Background: a small air cylinder pushes a slide to and fro along a steel plate. The cylinder needs a mount. Ten are needed a year.

Requirements, measured from the plate's top face and from the plane of the cylinder's shoulder:
- The cylinder's axis is 11 mm above the plate and parallel to it.
- The cylinder is an ISO 6432 type with a nose M16 x 1.5, 17 mm long. Its end cap is 20 mm across and seats on the mount.
- The free floor for the mount is 44 mm wide, central on the axis, and reaches 20 mm forward of the shoulder. A slot in the plate begins there.
- The plate is 15 mm thick and may be drilled or tapped.
- The rod pushes with 68 N and pulls with 51 N, about 16 times a minute.
- Dry indoor air, with a little oil.

This is a plain block of S235 flat bar, sawn and drilled, since a load of 68 N asks for nothing more.

It is 18 mm thick, which takes the whole 17 mm nose and stays 2 mm short of the slot. The through hole is threaded M16 x 1.5, so the cylinder screws in up to its shoulder and needs no nut on the slide's side.

The hole lies at half the 22 mm height. The block can then be fitted either way up, and 3 mm of steel remains above and below the thread.

Two 5.5 mm holes run down through it, 15 mm each side of the axis, for M5 screws into the plate. They leave 4.25 mm of wall beside the thread and make the block 42 mm wide. Tipping is slight: 68 N x 11 mm / 9 mm = 83 N, shared by both screws.

CAD program (build123d, mm):

```python
"""Nose block. The plate's top is z = 0; y = 0 is the middle of the thickness, so the cylinder's shoulder seats at y = 9."""

from build123d import *

LEFT, RIGHT = -1, 1
SIDES = (LEFT, RIGHT)
CLEAR = {3: 3.4, 4: 4.5, 5: 5.5, 6: 6.6, 8: 9, 10: 11}
BED_PLATE_Z = 1199
BED_PLATE_T = 15
SHUTTLE_AXIS_Z = 1225
NOSE_BLOCK_T = 18
NOSE_SCREW = 15
X, Y, Z = Vector(1, 0, 0), Vector(0, 1, 0), Vector(0, 0, 1)
DOWN = (Align.CENTER, Align.CENTER, Align.MAX)


def seat(at, way=Z):
    """A place on a face, with z along its outward normal."""
    way = Vector(way)
    return Location(Plane(Vector(at), x_dir=X if abs(way.X) < 1e-9 else way.cross(Z).normalized(), z_dir=way))


def block(x, y, z, r=0, axis=Axis.Z, mode=Mode.ADD):
    """A box between the limits given, with its edges along one axis rounded."""
    box = Solid.make_box(x[1] - x[0], y[1] - y[0], z[1] - z[0], Plane((x[0], y[0], z[0])))
    add(box.fillet(r, box.edges().filter_by(axis)) if r else box, mode=mode)


def across(width, middle=0):
    return (middle - width / 2, middle + width / 2)


def holes(d, depth, points, way=Z):
    with Locations(*[seat(p, way) for p in points]):
        Cylinder(d / 2, depth, align=DOWN, mode=Mode.SUBTRACT)


axis = SHUTTLE_AXIS_Z - BED_PLATE_Z - BED_PLATE_T
with BuildPart() as holder:
    block(across(2 * NOSE_SCREW + 12), across(NOSE_BLOCK_T), (0, 2 * axis))
    holes(16, NOSE_BLOCK_T, [(0, NOSE_BLOCK_T / 2, axis)], Y)  # ISO 6432 nose, M16 x 1.5
    holes(CLEAR[5], 2 * axis, [(side * NOSE_SCREW, 0, 2 * axis) for side in SIDES])

result = holder.part
```
